- Front end of a mains-powered control box. It closes the box and carries the lit mains switch.
- Datum: the box's centreline at bench level.
- The steel tray is 132 mm wide and stands from z = 5 to 75, with a lid up to 76.5. Tabs in its end hold M5 nuts at x = ±58, z = 40.
- The switch is round and snaps from outside into a 20 mm hole in a thin wall. Its body is 14 mm deep, with live tabs behind it.
- A power supply starts 13.5 mm inside the box. Its mains terminals stand at x = 4 to 35.
- The panel must not touch the bench.
- Needed: 500 a year.

A panel around a mains switch is best made of an insulator. At 500 a year, grey PVC plate can be milled without a mould.

The supply leaves little room inside, so the plate is 15 mm thick and swallows the switch's 14 mm body. Only its tabs and their sleeves reach into the box. A recess 28 mm wide is milled from the inside and leaves a 1.5 mm wall for the switch's sprung wings to latch behind. The hole in that wall is 20.1 mm.

The switch sits at x = -21, so its wires come out beside the supply's terminals and not against them.

The outline is 146 x 81 mm with 6 mm corners. It stands 7 mm beyond the tray on each side and 5.5 mm above the lid, covering the sheet's cut edges. Its lower edge hangs 1 mm above the bench. Two M5 screws go through 5.5 mm holes into the tray's nuts.

The part in FreeCAD (millimetres):

```python
"""End panel. Lying on its back; y is the height."""

import FreeCAD as App
import Part
from FreeCAD import Vector

SIDES = (-1, 1)
CLEAR = {3: 3.4, 4: 4.5, 5: 5.5, 6: 6.6}  # clearance holes
PANEL_W, PANEL_LOW, PANEL_HIGH, PANEL_T, PANEL_R, PANEL_SCREW_X, PANEL_MID = 146, 1, 82, 15, 6, 58, 40  # it hangs clear of the bench
ROCKER_HOLE, MAINS_ROCKER_X, ROCKER_WALL, ROCKER_ROOM = 20, -21, 1.5, 28
PANEL_HOLE = ROCKER_HOLE + 0.1  # room for the switch's wings in the 1.5 mm wall

panel = Part.makeBox(PANEL_W, PANEL_HIGH - PANEL_LOW, PANEL_T, Vector(-PANEL_W / 2, PANEL_LOW, 0))
corners = [e for e in panel.Edges if abs(e.CenterOfMass.z - PANEL_T / 2) < 1e-6]
panel = panel.makeFillet(PANEL_R, corners)

holes = [Part.makeCylinder(CLEAR[5] / 2, PANEL_T + 2, Vector(s * PANEL_SCREW_X, PANEL_MID, -1)) for s in SIDES]
for hole in holes:
    panel = panel.cut(hole)

panel = panel.cut(Part.makeCylinder(ROCKER_ROOM / 2, PANEL_T - ROCKER_WALL, Vector(MAINS_ROCKER_X, PANEL_MID, 0)))
panel = panel.cut(Part.makeCylinder(PANEL_HOLE / 2, PANEL_T + 2, Vector(MAINS_ROCKER_X, PANEL_MID, -1)))

result = panel
Part.show(result)
```
